Between the plug-in units of a cabinet section and the cable space above them there must be a ceiling, with its top face 2,129 mm above the base. Seen from the section's left side and front, it meets a bracket whose rear face is at y 16, screwed at x 22, height 2,149; a rear wall's foot on top, screwed at x 40 and 345, y 170; and a tab of an upright ladder, screwed at x 373, y 62 and 117, the ladder's face being at x 388. It must clear the section's side wall, whose inner face is at x 2, and pass a rail that fills x 0 to 27 from y 186 back and a bare earth bar at x 106 to 111, y 230 to 249, and close up to a plastic bus cover whose face lies at y 258. Cables lie on it, and 2,000 are made a year.

The ceiling is one sheet of 2 mm DC01, laser-cut, bent once and painted. Its front edge turns up into a lip 33 mm high, which lies behind the bracket, takes the screw at height 2,149 and stiffens the edge under the cables.

It runs from x 3 to 385.5, which leaves 1 mm to the side wall and 2.5 mm to the ladder, and back to y 257, 1 mm short of the bus cover.

Two notches let the uprights through: one clears the rail by 1 mm at its side and 3 mm in front, the other clears the earth bar by 3 mm. Rear wall and ladder lie on top, so their screws are driven from the open cable space into 4.1 mm pilots in the pan, and cut their own threads there.

The model, in OpenSCAD:

```openscad
// Top pan. Ceiling of the unit space, back to the bus cover; notched for the bracket, the rail and the vertical ground bar.
// x runs from the section's left side and y from its front; z = 0 is the pan's underside, 2,127 mm above the base.

$fn = 96;

WIDTH = 508;
HEIGHT = 2286;
CENTRE = WIDTH / 2;
MID = HEIGHT / 2;
FRONT_MID = MID - 2.5;  // middle of the section's front, which reaches from the base to 5 mm below the top
SHEET = 2;
RELIEF = 3;
PLAY = 0.5;
PILOT_10 = 4.1;
JAMB_Y = 14;
BRACKET_CORNER = 7;  // what lies behind a bracket keeps so far from the side, clear of its bend
SEAT_Y = JAMB_Y + SHEET;  // the bracket's rear face, on which the lip lies
RAIL_Y = 186;
RAIL_FLANGE = 27;
TOP_PAN_Z = 2127;
TOP_PAN_X = [3, 385.5];
TOP_PAN_REAR = 257;
LIP = 33;  // height of the top pan's front lip
COVER_HEIGHT = 143;
COVER_RISE = FRONT_MID - PLAY - COVER_HEIGHT / 2;
COVER_Z = [FRONT_MID - COVER_RISE, FRONT_MID + COVER_RISE];
LIP_SCREW_X = 22;  // the screw through the bracket
LIP_SCREW_RISE = 60;
LIP_SCREW_Z = [COVER_Z[0] + LIP_SCREW_RISE, COVER_Z[1] - LIP_SCREW_RISE];
BAFFLE_FOOT_HOLES = [[40, 170], [345, 170]];
LADDER_X = 388;
LADDER_TAB_HOLES = [for (y = [62, 117]) [LADDER_X - 15, y]];
STAND_X = 143;
BLADE_T = 4.76;
BLADE_WIDTH = 19;
BLADE_Y = 239.5;
BLADE_X = CENTRE - STAND_X - BLADE_T;

t = SHEET;
x0 = TOP_PAN_X[0];
x1 = TOP_PAN_X[1];
eps = 0.01;

function arc(c, r, from, to, steps = $fn / 4) =
    [for (i = [0 : steps]) let (a = from + (to - from) * i / steps) c + r * [cos(a), sin(a)]];

// Section (y, z) of the bent sheet: front lip, bend and ceiling; the inside radius is one thickness.
module section() {
    bend = [SEAT_Y + 2 * t, 2 * t];
    polygon(concat(
        [[SEAT_Y, LIP]],
        arc(bend, 2 * t, 180, 270),
        [[TOP_PAN_REAR, 0], [TOP_PAN_REAR, t]],
        arc(bend, t, 270, 180),
        [[SEAT_Y + t, LIP]]
    ));
}

// Notch through the full height, given by its edges.
module notch(u0, u1, v0, v1) {
    translate([u0, v0, -eps])
        cube([u1 - u0, v1 - v0, LIP + 2 * eps]);
}

difference() {
    translate([x0, 0, 0])
        rotate([90, 0, 90])
            linear_extrude(x1 - x0)
                section();

    // bracket
    notch(0, BRACKET_CORNER, 0, SEAT_Y + 2 * t + RELIEF);
    // rail
    notch(0, RAIL_FLANGE + 2 * PLAY, RAIL_Y - RELIEF, TOP_PAN_REAR + eps);
    // blade
    notch(BLADE_X - RELIEF, BLADE_X + BLADE_T + RELIEF,
          BLADE_Y - BLADE_WIDTH / 2 - RELIEF, TOP_PAN_REAR + eps);

    for (p = concat(BAFFLE_FOOT_HOLES, LADDER_TAB_HOLES))
        translate([p[0], p[1], -eps])
            cylinder(d = PILOT_10, h = t + 2 * eps);

    translate([LIP_SCREW_X, SEAT_Y + t + eps, LIP_SCREW_Z[1] - TOP_PAN_Z])
        rotate([90, 0, 0])
            cylinder(d = PILOT_10, h = t + 2 * eps);
}
```
